- Front half of a toy's hand-held remote; falls of 1 m; 500,000 a year.
- Datum: seam plane, midway between the sticks; y to the shoulders, z out of the face.
- Rear half: outline about 82 x 51 at z 0; its lip, 0.65 thick and 1 high, stands 0.85 inside the outline.
- Board: z 0 to 1. 2 mm tapping screws pass it at (±32, -1.5) and (±30, -24.5), tips z 5.1, and at (±10, -16.5), tips z 7.
- Stick domes: radius 11.2 about (±16.8, 0, 6.2), stems 4.2 thick, tilting 25° each way on two axes.
- Trim rockers, 10.2 x 3, tops 4.6 above pins of 1.4 x 5.4 at z 6.9; at (0, -6.3) turned 90° and (21.9, -17.4) turned 14°. They enter from behind; two posts of the rear half, 1.8 thick at their tops at z 6.1, then stand under the middles of their pins.
- Power slider: cap 9 x 5.4 from z 9.7, stem 3.4 square, at (0, -15.8), moving ±1 along x.
- Lamp: 3 dia. at (0, 5.4), top z 9.6.

One ABS moulding with walls of mostly 1.5 mm carries every control opening. The face is a shallow dome of 200 mm radius that meets rounded flanks in a crease.

Two housings of 14.4 mm radius rise over the sticks. Their windows are 15.6 mm square with rounded corners: wide enough for the stems at full tilt, and about 0.5 mm clear of the moving domes at the middle of each side.

Cheeks beside the rocker openings have slots open to the rear, so the pins drop in; the posts of the rear half, 0.1 mm behind them, keep them there, and no pivot piece is needed. The slider runs in a recess 11.7 mm long, which covers its 9 mm cap, 2 mm travel and 0.7 mm play. Six bosses end on the board and locate it at z 1, with 1.6 mm pilot holes. The groove for the rear lip has 0.08 mm clearance. All of it draws along z, so the mould opens without slides.

The model, in CadQuery:

```python
"""Front shell."""

import math
import cadquery as cq

WALL = 1.5
SEAM = [(8.3, 15), (11.5, 16.7), (16.5, 17.5), (23, 16), (28.7, 12.3), (34.4, 6), (38.3, -2), (40.3, -10), (40.7, -18), (39.3, -26), (35.6, -31.4), (30.3, -33.5), (24.5, -32.3), (19, -28.8), (14.3, -24.3)]
CREASE = [(6, 8.6), (10.5, 11.6), (16.5, 13), (22, 12.4), (27, 9.7), (31.8, 4), (34.6, -3), (36.1, -10), (36.6, -17.5), (35.8, -24.5), (33.4, -28.8), (29.5, -30.2), (25.5, -28.8), (21, -25), (17.3, -20.7)]
FACE_R, FACE_Z, FACE_Y = 200, 10.6, -20
LIP, LIP_H = 0.65, 1
STICK_X = 16.8
DOME_Z, DOME_R, DOME_WALL, RING_H = 4.4, 14.4, 1.3, 5.7
WINDOW, WINDOW_R = 15.6, 4.3
LINE_W, LINE_DEEP = 0.35, 0.2
SIDE_LINE = [(30.5, 2.4), (33, 3.4), (39, 2.6)]
PANEL_LINES = [[(3.9, -8.7), (9.7, -20.5), (11.3, -26)], [(12.2, -13), (13.2, -20.5), (13.9, -26)], SIDE_LINE]
ROCKER_LINE, THROTTLE_LINE = [(28, -8), (28.2, -18), (18.6, -20.4)], [(-15, -13.5), (-17, -19.2), (-21, -19.6)]
SHOULDER_AT, SHOULDER_W, SHOULDER_H = 50, 13, 4.4
LAMP_Y = 5.4
LAMP_D = 3
ROCKERS = ((0, -6.3, 90), (21.9, -17.4, 14))  # x, y, angle
ROCKER_L = 10.2
ROCKER_W = 3
ROCKER_Z = 6.9
ROCKER_PIN = 1.4
SLIDER_Y = -15.8
SLIDER_L = 9
SLIDER_W = 5.4
SLIDER_Z = 9.7
SLIDER_TRAVEL = 2
SLIDER_STEM = 3.4
PCB_T = 1
CASE_SCREWS = [(s * x, y) for s in (1, -1) for x, y in ((32, -1.5), (30, -24.5))]
PCB_SCREWS = [(10, -16.5), (-10, -16.5)]
BOSS_D = 4.2
PILOT_D = 1.6


def polar(radius, angle):
    return cq.Vector(radius * math.cos(math.radians(angle)), radius * math.sin(math.radians(angle)), 0)


def offset_points(points, inset):
    """The right half of the remote's outline, moved inward."""
    chain = [cq.Vector(0, points[0][1]), *(cq.Vector(*p) for p in points), cq.Vector(0, points[-1][1])]
    moved = []
    for before, here, after in zip(chain, chain[1:], chain[2:]):
        a, b = ((q - p).normalized().cross(cq.Vector(0, 0, 1)) for p, q in ((before, here), (here, after)))
        moved.append(here + (a + b) * (inset / (1 + a.dot(b))))
    return moved


def outline(points, heights):
    """The whole outline of the remote through the points of its right half."""
    right = [cq.Vector(p.x, p.y, z) for p, z in zip(points, heights)]
    left = [cq.Vector(-p.x, p.y, p.z) for p in right[::-1]]
    steps = [0]
    for a, b in zip(SEAM, SEAM[1:]):
        steps.append(steps[-1] + math.dist(a, b))
    back = [steps[-1] - s for s in steps[::-1]]
    return cq.Wire.assembleEdges([
        cq.Edge.makeSpline(right, parameters=steps),
        cq.Edge.makeLine(right[-1], left[0]),
        cq.Edge.makeSpline(left, parameters=back),
        cq.Edge.makeLine(left[-1], right[0]),
    ])


def seam_outline(inset, z):
    return outline(offset_points(SEAM, inset), [z] * len(SEAM))


def skinned(*runs):
    """A solid through runs of outlines; each run is lofted by itself, and begins where the one before ends."""
    faces = [cq.Face.makeFromWires(runs[0][0]), cq.Face.makeFromWires(runs[-1][-1])]
    for run in runs:
        # The crease is not flat, so these lofts have no end faces
        faces += cq.Solid.makeLoft(run).Faces()
    return cq.Solid.makeSolid(cq.Shell.makeShell(faces)).fix()


def face_z(x, y):
    return FACE_Z - FACE_R + math.sqrt(FACE_R ** 2 - x * x - (y - FACE_Y) ** 2)


def front_body(inset=0):
    """The front of the remote, inset under its skin: rounded flanks that meet the gently domed face in a crease."""
    levels = []
    for rise in (0, 0.4, 0.8, 1.15):
        lean = 0.1 * rise + 0.9 * rise ** 2.4
        points = offset_points([(x + (u - x) * lean, y + (v - y) * lean) for (x, y), (u, v) in zip(SEAM, CREASE)], inset)
        levels.append(outline(points, [rise * (face_z(u, v) - 0.4 * inset) for u, v in CREASE]))
    lid = outline(points, [FACE_Z + 4] * len(SEAM))
    ball = (
        cq.Workplane("XY")
        .sphere(FACE_R - inset)
        .rotate((0, 0, 0), (0, 1, 0), 90)
        .translate((0, FACE_Y, FACE_Z - FACE_R))
    )
    return cq.Workplane(obj=skinned(levels, [levels[-1], lid])).intersect(ball)


def dome(side):
    """The housing of a stick with its ring, standing square on the face."""
    foot = math.sqrt(DOME_R ** 2 - RING_H ** 2)
    housing = (
        cq.Workplane("XZ")
        .moveTo(0, DOME_R)
        .radiusArc((foot, RING_H), DOME_R)
        .lineTo(foot + 0.5, RING_H)
        .radiusArc((foot + 1.05, RING_H - 0.5), 0.6)
        .lineTo(foot + 1.85, 0.4)
        .lineTo(0, 0.4)
        .close()
        .revolve(360, (0, 0, 0), (0, 1, 0))
    )
    seat = cq.Plane((side * STICK_X, 0, DOME_Z), (0, FACE_R, FACE_Y), (side * STICK_X, -FACE_Y, FACE_R))
    return cq.Workplane(obj=housing.val().moved(seat.location))


def dome_room():
    radius = DOME_R - DOME_WALL
    return (
        cq.Workplane("XZ")
        .moveTo(0, DOME_Z + radius)
        .radiusArc(cq.Vector(0, DOME_Z) + polar(radius, 2), radius)
        .lineTo(radius + 0.15, 0)
        .lineTo(0, 0)
        .close()
        .revolve(360, (0, 0, 0), (0, 1, 0))
    )


def block(length, width, height, radius=0):
    """A block standing on the origin, with rounded upright edges."""
    body = cq.Workplane("XY").box(length, width, height, centered=(True, True, False))
    return body.edges("|Z").fillet(radius) if radius else body


def cone(bottom, top, height, x, y, z):
    return cq.Solid.makeCone(bottom, top, height, cq.Vector(x, y, z))


def at_rockers(tool):
    """The tool, set at each of the rockers."""
    first, second = (tool.rotate((0, 0, 0), (0, 0, 1), angle).translate((x, y, 0)) for x, y, angle in ROCKERS)
    return first.union(second)


def panel_lines(pairs, singles=()):
    """The fine grooves of a shell, seen from the face; the pairs stand on both sides."""
    wires = []
    for points in [*singles, *([(side * x, y) for x, y in line] for line in pairs for side in (1, -1))]:
        path = cq.Wire.makePolygon([cq.Vector(*p) for p in points]).fillet(1.5)
        wires += path.offset2D(LINE_W / 2)
    return cq.Workplane("XY").newObject(wires).toPending()


lines = panel_lines(PANEL_LINES, (ROCKER_LINE, THROTTLE_LINE)).extrude(FACE_Z + 1).cut(front_body(LINE_DEEP))

skin = front_body(-LINE_DEEP)
shoulders = []
for side in (1, -1):
    turn = side * (90 - SHOULDER_AT)
    plane = cq.Plane((side * STICK_X, 0, 0), polar(1, 180 - turn), polar(1, 90 - turn))
    bar = block(SHOULDER_W, 2 * SHOULDER_H, 25, 2.5).val().moved(plane.location)
    shoulders.append(cq.Workplane(obj=bar).intersect(skin))

room = front_body(WALL)
for side in (1, -1):
    room = room.union(dome_room().translate((side * STICK_X, 0, 0)))
room = room.union(cq.Solid.extrudeLinear(seam_outline(WALL - LIP - 0.08, 0), [], cq.Vector(0, 0, LIP_H + 0.15)))
for x, y in CASE_SCREWS + PCB_SCREWS:
    room = room.cut(cone(BOSS_D / 2, BOSS_D / 2 + 0.2, FACE_Z, x, y, PCB_T))
# Cheeks that carry the pins of the rockers, and the floor under the slider
flare = 2 * 5 * math.tan(math.radians(0.5))
cheek = (
    cq.Workplane("XY", origin=(0, 0, ROCKER_Z - 1))
    .rect(4, 1)
    .workplane(offset=5)
    .rect(4 + flare, 1 + flare)
    .loft(ruled=True)
)
for side in (1, -1):
    room = room.cut(at_rockers(cheek.translate((0, side * (ROCKER_W + 1.6) / 2, 0))))
room = room.cut(
    block(SLIDER_L + SLIDER_TRAVEL + 2.7, SLIDER_W + 2.6, 3).translate((0, SLIDER_Y, SLIDER_Z - 1.4))
)

part = front_body().cut(lines).union(dome(1)).union(dome(-1))
for shoulder in shoulders:
    part = part.union(shoulder)
part = part.union(cone(LAMP_D / 2 + 1.1, LAMP_D / 2 + 0.6, 1.4, 0, LAMP_Y, face_z(0, LAMP_Y) - 1))
part = part.cut(room)
for side in (1, -1):
    part = part.cut(block(WINDOW, WINDOW, DOME_R, WINDOW_R).translate((side * STICK_X, 0, FACE_Z + 1)))

part = part.cut(at_rockers(block(ROCKER_L + 0.9, ROCKER_W + 0.4, 5, 0.5).translate((0, 0, ROCKER_Z))))
part = part.cut(
    block(SLIDER_STEM + SLIDER_TRAVEL + 0.8, SLIDER_STEM + 0.7, 5).translate((0, SLIDER_Y, ROCKER_Z))
)
part = part.cut(cq.Workplane("XY", origin=(0, LAMP_Y, ROCKER_Z)).circle(LAMP_D / 2 + 0.1).extrude(5))
part = part.cut(
    block(SLIDER_L + SLIDER_TRAVEL + 0.7, SLIDER_W + 0.6, 3, 1.2).translate((0, SLIDER_Y, SLIDER_Z - 0.2))
)

pin_r = ROCKER_PIN / 2 + 0.08
pin_slot = (
    cq.Workplane("XZ", origin=(0, (ROCKER_W + 3) / 2, ROCKER_Z))
    .moveTo(-pin_r, -2)
    .lineTo(-pin_r, 0)
    .threePointArc((0, pin_r), (pin_r, 0))
    .lineTo(pin_r, -2)
    .close()
    .extrude(ROCKER_W + 3)
)
part = part.cut(at_rockers(pin_slot))

for x, y in CASE_SCREWS + PCB_SCREWS:
    part = part.cut(cone(PILOT_D / 2 + 0.03, PILOT_D / 2 - 0.04, face_z(x, y) - WALL - PCB_T, x, y, PCB_T))
    part = part.cut(cone(PILOT_D / 2 + 0.3, PILOT_D / 2 - 0.1, 0.4, x, y, PCB_T))

result = part
```
